This part closes the front of a toy quadcopter's clip-on camera and protects its lens, which hangs in the open under the body.

Work from the centre of the case's flat front rim, z forward along the lens axis. The rim is 24.6 x 16.4 mm with corner radii of 5.4. Behind it, at x 8.7, y 4.3 and at x -8.7, y -4.3, the case has pilot holes for 1.4 x 5 tapping screws, which need about 4 mm of hold. The camera's round lens holder is 9 mm across and ends at z 7.5. It looks out through its middle, which must not be touched or shaded. The case seats the camera only at its rear, so the nose must also steady the holder, without gripping it, and keep it from sliding out.

It should look like a proper camera, weigh very little and come off with a screwdriver. 50,000 a year.

Since the lens holder stands 7.5 proud of the rim, the nose is a shallow bowl with a barrel in front. The bowl is 5.4 deep. The barrel is 13.4 across and adds 3.6, so the front face stands at z 9.0. A bore just over 9.2 runs to z 7.6 and leaves the holder 0.1 all round and in front, so it steadies the camera without gripping it. The light enters through a 3.4 hole that flares outward over its last 0.6. The straight neck behind the flare ends at z 8.4, 0.9 in front of the holder, and sets the hole's size. I take a common small lens: a view of 60°, through a pupil 1 across that lies 1 deep in the holder. Its outermost rays pass the neck's end 1.9 x tan 30° + 0.5 = 1.6 from the axis. A 2.2 neck has only 1.1 there and would darken the picture's corners; 3.4 gives 1.7, which also allows for the play.

I mould it in polypropylene with a 0.7 wall: light, and it dents before it cracks. A solid barrel would be 2.1 thick between bore and outside, three times that wall, and would show sink marks. So a ring groove cores it from behind, 10.6 to 12.0 across and up to z 7.4. It leaves 0.7 on the outside, and round the holder a sleeve that thins from 0.7 to 0.55 at its free end. Behind the two lugs the groove reaches out to 7.2 from the axis, 2.2 wide and up to z 5.9. The bowl is 0.4 wider and 0.4 taller than the rim and has a raised band round its foot, which covers small mismatches.

The screws sit at the bottom of two 3.1 wells, on seats only 1 thick, so a 5 mm screw has its 4 mm of hold and its head is out of sight. A rib and two lugs beside the barrel give it the look of a camera. It is gated at the rim's lower edge.

The model, in CadQuery:

```python
"""Camera nose. Built along z, from the case's rim at z = 0 toward the lens."""

import math
import cadquery as cq

wall = 0.7
draft = 0.6
play = 0.1  # on each side of a loose seat
small_clear = 1.6
small_well = 3.1
case_front = (24.6, -8.2, 8.2, 5.4)
nose_l, nose_round, barrel_d, barrel_l, pupil_d = 5.4, 3, 13.4, 3.6, 3.4  # the pupil clears a view of 60 degrees
nose_rib_w = 1
nose_lug_w = 3.6
nose_band = 1.2
nose_screw_x, nose_screw_z, nose_seat = 8.7, 4.3, 1
optic_d = 9


def lean(height, angle=draft):
    return abs(height) * math.tan(math.radians(angle))


def pin(d, z0, z1, x=0, y=0, angle=draft):
    """A post or hole that is d across at z1 and grows toward its root at z0."""
    root, way = cq.Vector(x, y, z0), cq.Vector(0, 0, z1 - z0)
    if angle:
        return cq.Solid.makeCone(d / 2 + lean(z1 - z0, angle), d / 2, abs(z1 - z0), root, way)
    return cq.Solid.makeCylinder(d / 2, abs(z1 - z0), root, way)


def block(length, width, z0, z1, angle=draft):
    """A rib or pocket that has these sides at z1 and grows toward its root at z0."""
    e = lean(z1 - z0, angle)
    return cq.Workplane("XY", origin=(0, 0, z0)).rect(length + 2 * e, width + 2 * e).extrude(z1 - z0, taper=angle)


def turned(points):
    """A round body from its (radius, height) outline."""
    return cq.Workplane("XZ").polyline(points).close().revolve(360, (0, 0, 0), (0, 1, 0))


def rounded(length, width, radius):
    return cq.Sketch().rect(length, width).vertices().fillet(radius)


nose_screws = [(s * nose_screw_x, s * nose_screw_z) for s in (-1, 1)]  # on a diagonal


def nose_bowl(inset):
    w, z0, z1, r = case_front
    return (
        cq.Workplane("XY")
        .placeSketch(rounded(w + 0.4 - 2 * inset, z1 - z0 + 0.4 - 2 * inset, r - inset))
        .extrude(nose_l - inset, taper=4)
        .faces(">Z")
        .edges()
        .fillet(nose_round - inset)
    )


def nose_room():
    z, groove_z = nose_l - 2 * wall, nose_l + barrel_l - 1.6
    groove = (
        cq.Workplane(obj=pin(barrel_d - 2 * wall, z, groove_z))
        .union(block(barrel_d + 2.4 - 2 * wall, nose_lug_w - 2 * wall, z, nose_l + 1.2 - wall))  # cores the barrel and its lugs
        .cut(pin(optic_d + 2 * play + 2 * wall, groove_z, z))  # leaves a sleeve round the lens holder
    )
    room = (
        nose_bowl(wall)
        .union(pin(optic_d + 2 * play, 2, nose_l + barrel_l - 1.4, angle=3))
        .union(groove)
    )
    for x, y in nose_screws:
        room = room.cut(pin(small_well + 2 * wall, nose_l, 0, x, y))
    return room


r, front = barrel_d / 2, nose_l + barrel_l
barrel = turned([(0, 2), (r + 0.2, 2), (r, front - 1.4), (r - 0.7, front - 0.6), (3.6, front - 0.6), (3.4, front), (2.6, front), (pupil_d / 2, front - 0.6), (0, front - 0.6)])

# rib and lugs beside the barrel
rib = block(30, nose_rib_w, 0, nose_l + 1, 2).intersect(nose_bowl(-0.3))
lugs = block(barrel_d + 2.4, nose_lug_w, 2, nose_l + 1.2, 4)

# band round the rim
band = (
    cq.Workplane("XY")
    .placeSketch(rounded(case_front[0] + 0.8, case_front[2] - case_front[1] + 0.8, case_front[3] + 0.2))
    .extrude(nose_band, taper=2)
)

nose = (
    nose_bowl(0)
    .union(barrel)
    .union(rib)
    .union(lugs)
    .union(band)
    .cut(nose_room())
    .cut(pin(pupil_d, nose_l, front, angle=0))
)
for x, y in nose_screws:
    nose = nose.cut(pin(small_well, nose_l + 1, nose_seat, x, y))
    nose = nose.cut(pin(small_clear, nose_seat, 0, x, y, 0))

result = nose
```
